We need the bottom panel of a small robot car's box, 3,000 a year. It closes the box against fluff and ties the two side rails together.

Datum: the panel's centre, x across, y along the car.
- The rails' outer faces are at x = ±54. Their flanges lie on the panel and have M3 threads at (±47, ±40).
- Each rail has two tongues, 8 mm wide and 1.5 thick, flush with its outer face and centred at y = ±54. They reach 1.3 mm below the flange and must locate the rail while it is screwed on.
- The end plates' flanges stop at y = ±64.5, on the same level.
- An optional cell holder of about 0.2 kg is held by M3 screws at (0, ±30).

When the car turns on the spot, the motors twist each rail by up to 0.3 N m about the axle line, in opposite senses. The car is used indoors, on dry floors.

The loads are small: 0.3 N m over screws 80 mm apart is under 4 N a screw. A flat plate of 1.5 mm 5052-H32 carries that, and a laser cuts it without tooling. It is then deburred and powder coated.

The plate is 108 x 128 mm, flush with the rails and 0.5 mm short of each end plate, with corners rounded to 1 mm. Four notches in the long edges take the tongues. They are 8.4 mm wide and 1.7 deep, 0.2 mm of play on each face. Two coats of about 0.06 mm leave 0.08 of that, so the tongues still drop in and still hold the rail in place. The plate is thicker than the tongues are long, so nothing stands out below.

The four screw holes are 3.4 mm, to forgive small errors between rail and floor. The two for the optional holder are 3.2 mm.

The part in CadQuery (millimetres):

```python
"""Floor."""

import cadquery as cq

SHEET = 1.5
M3_CLEAR = 3.4
SPARE_HOLE = 3.2
BOX_W = 108
LID_L = 128
BOX_SCREW_X = 47
LID_SCREW_Y = 40
TONGUE_Y = 54
TONGUE_W = 8
TONGUE_PLAY = 0.2
PANEL_R = 1
FLOOR_SPARES = 60  # for the optional inner cell holder

floor = (
    cq.Workplane("XY")
    .box(BOX_W, LID_L, SHEET, centered=(True, True, False))
    .edges("|Z")
    .fillet(PANEL_R)
    .faces(">Z")
    .workplane(origin=(0, 0, SHEET))
    # Notches for the rails' tongues
    .rarray(BOX_W, 2 * TONGUE_Y, 2, 2)
    .rect(2 * (SHEET + TONGUE_PLAY), TONGUE_W + 2 * TONGUE_PLAY)
    .cutThruAll()
    .rarray(2 * BOX_SCREW_X, 2 * LID_SCREW_Y, 2, 2)
    .hole(M3_CLEAR)
    .pushPoints([(0, -FLOOR_SPARES / 2), (0, FLOOR_SPARES / 2)])
    .hole(SPARE_HOLE)
)

result = floor
```
